Four channel legs carry the housing of an outdoor 38 kV breaker. Each needs a top end that the housing's floor can stand on and be bolted to.

Datum: the middle of the leg's inner face, at its upper end. The steel leg reaches 60 mm outward and is 80 mm wide, with 6 mm web and flanges; its open side faces outward. A 6 mm steel gusset continues one flange for another 112 mm, directly under your part. On two legs that is the left flange, on two the right.

The floor has holes for M12 bolts on the leg's centreline, 36 and 140 mm out. Nuts go on from below.

A leg takes up to 5.5 kN: a quarter of 1.6 t, plus 1.5 kN from the lines' pull. It stands in rain, at –30 to +40 °C. We need 1200 a year.

The plate has to join a hollow leg to a flat floor and hold a bolt that lies 80 mm outside the leg. I make it from S235, which welds to leg and gusset, and powder coat it together with them.

It is 172 × 80 mm, so it covers the leg's 60 mm and the gusset's 112 mm. Both 13.5 mm holes lie on the centreline. The plate is therefore the same for a gusset on the left or on the right, and one laser-cut shape serves all four legs.

The thickness is 8 mm. If the outer bolt takes half the load, 2.75 kN acts 34 mm from the gusset's face: 2750 × 34 / (112 × 8²/6) = 78 MPa, a third of the steel's yield. The inner nut sits between the leg's flanges and is reached from the open side. The corners are rounded to 2 mm.

The model, in CadQuery:

```python
"""Head plate. x points outward from the leg, and z = 0 lies on the leg's upper end.

The origin is the plate's middle, 86 mm outward from the leg's inner face.
"""

import cadquery as cq

CLEAR = {4: 4.5, 5: 5.5, 6: 6.6, 8: 9, 10: 11, 12: 13.5, 16: 17.5}
LEG_W = 60
LEG_D = 80
LEG_PLATE_T = 8
GUSSET = (112, 160)
LEG_TOP_BOLTS = (36, 140)

length = LEG_W + GUSSET[0]

result = (
    cq.Workplane("XY")
    .box(length, LEG_D, LEG_PLATE_T, centered=(True, True, False))
    .edges("|Z")
    .fillet(2)
    .faces(">Z")
    .workplane(origin=(0, 0, 0))
    .pushPoints([(x - length / 2, 0) for x in LEG_TOP_BOLTS])
    .hole(CLEAR[12])
)
```
